A small lift raises its table by drawing a wedge along a steel M4 x 0.7 screw, which a motor turns. This nut joins screw and wedge over 30 mm of travel, and must hold the height without power.

Datums are the screw's axis and the face of the wedge's web:
- The web is 15.5 mm thick, has a 6 mm hole for the screw, and is flat for 9 mm to either side of the axis.
- The nut is centred with the motor already in place, so axial tools reach it only from the web's far side.
- A spring of 7 mm outside diameter pushes the nut towards the web with 13 N. Its end sits 6.5 mm from the web. A second nut starts at 12 mm.
- A sheet-metal flag passes 6.5 mm below the axis.

If the wedge jams, the motor's 30 N mm gives 30 / (1.78 x (0.063 + 0.1)) = 103 N, at a friction of 0.1. Greased, in clean-room air. We build 300 a year.

Holding without power depends on the thread. Its slope is 0.7 / (π x 3.55) = 0.063, and greased bronze on steel usually has more friction than that, so the load shouldn't turn the screw. I mill the nut from CuSn12 bronze and tap it.

The block is 8 mm long, 17 mm wide and 10 mm high. A seat 7.2 mm across and 1.5 mm deep centres the spring and puts its end at 6.5 mm. The same 6.5 mm is left for the M4 thread, about nine turns. With some 39 mm² of flank, a jam at 103 N presses them with 2.6 MPa.

Two M2 threads, 6 mm either side of the axis, take screws through the web from its far side. They clear the spring seat by 1.4 mm and the ends of the block by 1.5 mm. That sets the 17 mm width, which still fits the 18 mm flat. The screws also stop the nut turning: 30 N mm over 12 mm is 2.5 N on each.

The part in FreeCAD (millimetres):

```python
"""Lead nut. The lead nut is screwed to the wedge. A spring pushes the second nut away from it"""

import FreeCAD as App
import Part
from FreeCAD import Vector

RIGHT = Vector(1, 0, 0)

LEAD_SCREW = 4
NUT = (8, 17, 10)
NUT_SCREW = 2
NUT_SCREW_Y = 6
SPRING_SEAT = (7.2, 1.5)

nut = Part.makeBox(*NUT, Vector(0, -NUT[1] / 2, -NUT[2] / 2))

# nut screws
holes = [Part.makeCylinder(NUT_SCREW / 2, NUT[0], Vector(0, y, 0), RIGHT) for y in (-NUT_SCREW_Y, NUT_SCREW_Y)]

# lead screw
holes.append(Part.makeCylinder(LEAD_SCREW / 2, NUT[0], Vector(0, 0, 0), RIGHT))
holes.append(Part.makeCylinder(SPRING_SEAT[0] / 2, SPRING_SEAT[1], Vector(NUT[0] - SPRING_SEAT[1], 0, 0), RIGHT))

for hole in holes:
    nut = nut.cut(hole)

result = nut.removeSplitter()
Part.show(result)
```
